Behind a drone's camera, a cast arm turns 25° either way about a vertical axis and carries the roll motor. Please close its cable channel and lead the cables. Datum in mm: x from the roll axis, y aft of the pitch axis, z up from the roll axis.

The channel is open behind, at y 20.8, and on top, at z 18.5, round a bend of 6.5 radius. It starts at y 13.4, and is 6.4 wide up to z 6.5 and 11.8 wide from z 9.2. The motor, 11.7 across, ends at y 20.8 and must be covered. Three flexes, 0.15 thick, and a ribbon 1.8 wide and 0.4 thick come down near the yaw axis (y 6). Two of the four go on sideways from the roll axis to a bracket at x 7.6, which rolls 34° either way.

A fixed plate fills z 21.3 to 22.5 ahead of y 11.3. Stay ahead of y 24. The cables pull with less than 0.1 N. 100,000 a year.

Three jobs lie close together: a lid, a motor cap and a cable guide. One moulding does all three, in gloss black PC-ABS, since the loads are tiny and the piece is seen.

The lid follows the casting's bend flush, about 1.1 mm thick, and is bonded in the channel with 0.05 mm all round.

The cap is 12.4 mm across and ends at y 22.8. It leaves 0.9 mm over the motor, enough for the ribbon to cross to the roll axis. Its side is open through 96°, so the cables can follow the bracket through its full 34° each way. There the ribbon, 1.8 mm wide, clears the opening's edges by 0.2 mm. An opening of 82° is too narrow: the ribbon clears its edges only as far as 29°, and at 34° it overlaps them by 0.3 mm.

On top a post 4 mm wide rises to z 24.8. A 2 mm groove in its front takes the cables down into the channel. Its lip reaches forward to y 11.7 and holds them down. The lip lies 1.3 mm above the fixed plate, so it can swing over it.

CAD program (CadQuery, mm):

```python
"""Yaw cover. Closes the yaw arm's channel. It carries the roll motor's cap, and the post that leads the cables to the yaw axis.

Here the roll axis lies at x = -2.1, not at x = 0 as in the brief; y and z are the brief's.
"""

import math
import cadquery as cq

WALL = 1.0
DRAFT = 1.0
CORE_DRAFT = 0.6  # on ribs, bores and long cores
CAST_DRAFT = 2.0
GLUE = 0.05  # bond line
ROLL_X = -2.1
YAW_HALF = 7.1
YAW_TOP = 18.5
YAW_BACK = 20.8
YAW_BEND = 6.5
POST_Y, POST_HALF, POST_TOP = (13.4, 17.2), 2.0, 24.8
ROLL_CAP_D = 12.4
GM_FLANGE_D = 11.7


def slope(degrees):
    return math.tan(math.radians(degrees))


def yaw_profile(inset=0.0):
    """All inside the yaw arm's outer bend, seen from the side."""
    back, top = YAW_BACK - inset, YAW_TOP - inset
    return (
        cq.Workplane("YZ", origin=(-12, 0, 0))
        .polyline([(-10, -12), (back, -12), (back, top), (-10, top)])
        .close()
        .extrude(24)
        .edges(cq.selectors.NearestToPointSelector((0, back, top)))
        .fillet(YAW_BEND - inset)
    )


def channel_section(inset):
    """The channel's outline about the roll axis, moved inward by inset."""
    side, foot = YAW_HALF - 1.2 - inset, 3.2 - inset
    rise = inset * slope(22.5)  # at the 45 degree shoulders
    half = [(foot, 3.5 + inset), (foot, 6.5 + rise), (side, 9.2 + rise), (side, 22 - inset)]
    return half + [(-x, z) for x, z in reversed(half)]


def yaw_channel(inset=0.0):
    """The cable channel down the back of the yaw arm."""
    start = YAW_BACK + 0.1
    length = start - (POST_Y[0] + inset)
    return (
        cq.Workplane("XZ", origin=(ROLL_X, start, 0))
        .polyline(channel_section(inset))
        .close()
        .workplane(offset=length)
        .polyline(channel_section(inset + length * slope(CAST_DRAFT)))
        .close()
        .loft(ruled=True)
    )


y0, y1 = POST_Y
r, rim, top = ROLL_CAP_D / 2, YAW_BACK + GLUE, YAW_BACK + 2

inside = (
    cq.Workplane("YZ", origin=(-12, 0, 0))
    .polyline([(0, -12), (YAW_BACK - 1.1, -12), (YAW_BACK - 1.1, YAW_TOP - 1.15), (0, YAW_TOP - 0.85)])
    .close()
    .extrude(24)
    .edges(cq.selectors.NearestToPointSelector((0, YAW_BACK - 1.1, YAW_TOP - 1.15)))
    .fillet(YAW_BEND - 1.1)
)

cap = (
    cq.Workplane("XY", origin=(ROLL_X, 0, 0))
    .polyline([(0, rim), (r, rim), (r - 0.02, rim + 0.7), (r - 0.5, top), (0, top)])
    .close()
    .revolve(360, (0, 0, 0), (0, 1, 0))
)
cap_neck = (
    cq.Workplane("YZ", origin=(ROLL_X - 2.6, 0, 0))
    .polyline([(YAW_BACK - 0.5, 4.4), (top - 0.05, 4.4), (top - 0.05, 7.4), (YAW_BACK - 0.5, 11)])
    .close()
    .extrude(5.2)
)

post_foot = YAW_TOP - 0.9
post_height, post_length = POST_TOP - post_foot, y1 - y0 - GLUE
post_inset = post_length * slope(DRAFT)
post = (
    cq.Workplane("ZX", origin=(ROLL_X, y0 + GLUE, (post_foot + POST_TOP) / 2))
    .rect(post_height, 2 * POST_HALF)
    .workplane(offset=post_length)
    .rect(post_height - 2 * post_inset, 2 * (POST_HALF - post_inset))
    .loft(ruled=True)
)
post_lip = cq.Workplane("XY", origin=(ROLL_X, y0 - 1.7, POST_TOP - WALL)).box(
    2 * POST_HALF, 1.7 + GLUE, WALL, centered=(True, False, False)
)

bore_foot, bore_top = YAW_TOP - 3, POST_TOP - WALL
bore_height, bore_length = bore_top - bore_foot, y1 - WALL - (y0 - 2)
bore_inset = bore_length * slope(CORE_DRAFT)
post_bore = (
    cq.Workplane("ZX", origin=(ROLL_X, y0 - 2, (bore_foot + bore_top) / 2))
    .rect(bore_height, 2.0)
    .workplane(offset=bore_length)
    .rect(bore_height - 2 * bore_inset, 2.0 - 2 * bore_inset)
    .loft(ruled=True)
)

motor = (
    cq.Workplane("ZX", origin=(ROLL_X, 18, 0))
    .circle((GM_FLANGE_D + 0.2) / 2)
    .extrude(YAW_BACK + GLUE - 18)
)

# the cables rise over the motor into the cap, and leave it through a window toward the bracket, 96 degrees wide for the ribbon at full roll
cap_depth = top - 1.1 - YAW_BACK
cap_room = cq.Workplane(
    obj=cq.Solid.makeCone(
        9.6 / 2,
        9.6 / 2 - cap_depth * slope(20),
        cap_depth,
        cq.Vector(ROLL_X, YAW_BACK, 0),
        cq.Vector(0, 1, 0),
    )
)
window = (
    cq.Workplane("ZX", origin=(ROLL_X, rim - 0.01, 0))
    .polyline([(0, 0), (-8.9, 8), (8.9, 8)])
    .close()
    .extrude(top - 1.1 - (rim - 0.01))
)
cable_way = (
    cq.Workplane("YZ", origin=(ROLL_X - 1.5, 0, 0))
    .polyline([(18, 3), (top - 1.1, 3), (top - 1.1, 7), (YAW_BACK - 1.4, 10.3), (18, 10.3)])
    .close()
    .extrude(3)
)

cover = (
    yaw_channel(GLUE)
    .intersect(yaw_profile(0.02))
    .cut(inside)
    .union(cap)
    .union(cap_neck)
    .union(post)
    .union(post_lip)
    .cut(post_bore)
    .cut(motor)
    .cut(cap_room)
    .cut(window)
    .cut(cable_way)
)

result = cover
```
